- Keeps a wound mainspring from running back through its winding shaft.
- Datum: the shaft's axis, seen from above, x to the right.
- Ratchet: 16 teeth, 1 mm thick, radius 4.2 at the tips and 3.55 at the roots, with radial holding faces. At rest one face lies straight below the axis, on -y. The spring drives the ratchet clockwise.
- Pivot: a steel stud of 2.36 mm at (-7, -4), with 1.1 mm of height for the click.
- A 0.3 mm spring wire comes from (7.6, -7) and presses the click toward the shaft.
- Held torque: 216 N mm, for years. Each tooth clicks past during winding.
- One per product, 200 a year.

Holding 216 N mm at a radius of 3.8 mm puts 57 N on the nose. I let the click work as a strut: the tooth pushes it toward its pivot. The line of force passes 0.2 mm on the shaft's side of the pivot, so the load draws the nose into the tooth and does not throw it out.

From a 4.2 mm boss round the 2.4 mm hole, the arm dips below the ratchet to a rounded back 1.8 mm wide, then rises to the nose. The back gives the spring wire a smooth place to press. The nose ends in a 0.15 mm radius, to reach near the root of the tooth.

The dip bends the arm. Just behind the tip, where it is about 0.5 mm wide, stress comes to roughly 400 MPa. That rules out soft brass. Hard spring steel strip of 1 mm, cut by laser, takes it without heat treatment. Only the pivot hole is reamed.

CAD program (build123d, mm):

```python
"""Click, drawn about its pivot's axis, with its underside at z = 0; x and y run as in the brief.

BARREL_AT is the shaft's axis and CLICK_AT the pivot's, both from the middle of the box.
"""

import math
from build123d import *

def polar(radius, angle, centre=(0, 0)):
    return centre[0] + radius * math.cos(math.radians(angle)), centre[1] + radius * math.sin(math.radians(angle))


def bearing(start, end):
    return math.degrees(math.atan2(end[1] - start[1], end[0] - start[0]))


def seen_from(origin, point):
    return point[0] - origin[0], point[1] - origin[1]


BARREL_AT = (5, -5)
RATCHET_ROOT = 3.55
CLICK_ANGLE = 270
CLICK_AT = (-2, -9)
LEVER_T = 1
STUD_D = 2.4
CUT = Mode.SUBTRACT


def dots(d, *places, mode=CUT):
    with Locations(*places or [(0, 0)]):
        Circle(d / 2, mode=mode)


def web(*nodes, origin=(0, 0), mode=Mode.ADD):
    """An arm through round nodes (point, radius), its edges tangent to each."""
    nodes = [(seen_from(origin, p), r) for p, r in nodes]
    for (a, ra), (b, rb) in zip(nodes, nodes[1:]):
        line, side = bearing(a, b), math.degrees(math.acos((ra - rb) / math.dist(a, b)))
        corners = [polar(ra, line - side, a), polar(rb, line - side, b), polar(rb, line + side, b), polar(ra, line + side, a)]
        add(Face(Wire([Edge.make_line(*corners[:2]), Edge.make_three_point_arc(corners[1], polar(rb, line, b), corners[2]),
                       Edge.make_line(*corners[2:]), Edge.make_three_point_arc(corners[3], polar(-ra, line, a), corners[0])])), mode=mode)


CLICK_TIP = polar(RATCHET_ROOT + 0.25, CLICK_ANGLE - 2.8, BARREL_AT)
CLICK_BACK = (CLICK_TIP[0] - 2, CLICK_TIP[1] - 1.7)

with BuildPart() as click:
    with BuildSketch():
        web((CLICK_AT, 2.1), (CLICK_BACK, 0.9), origin=CLICK_AT)
        web((CLICK_BACK, 0.9), (CLICK_TIP, 0.15), origin=CLICK_AT)
        dots(STUD_D)
    extrude(amount=LEVER_T)

result = click.part
```
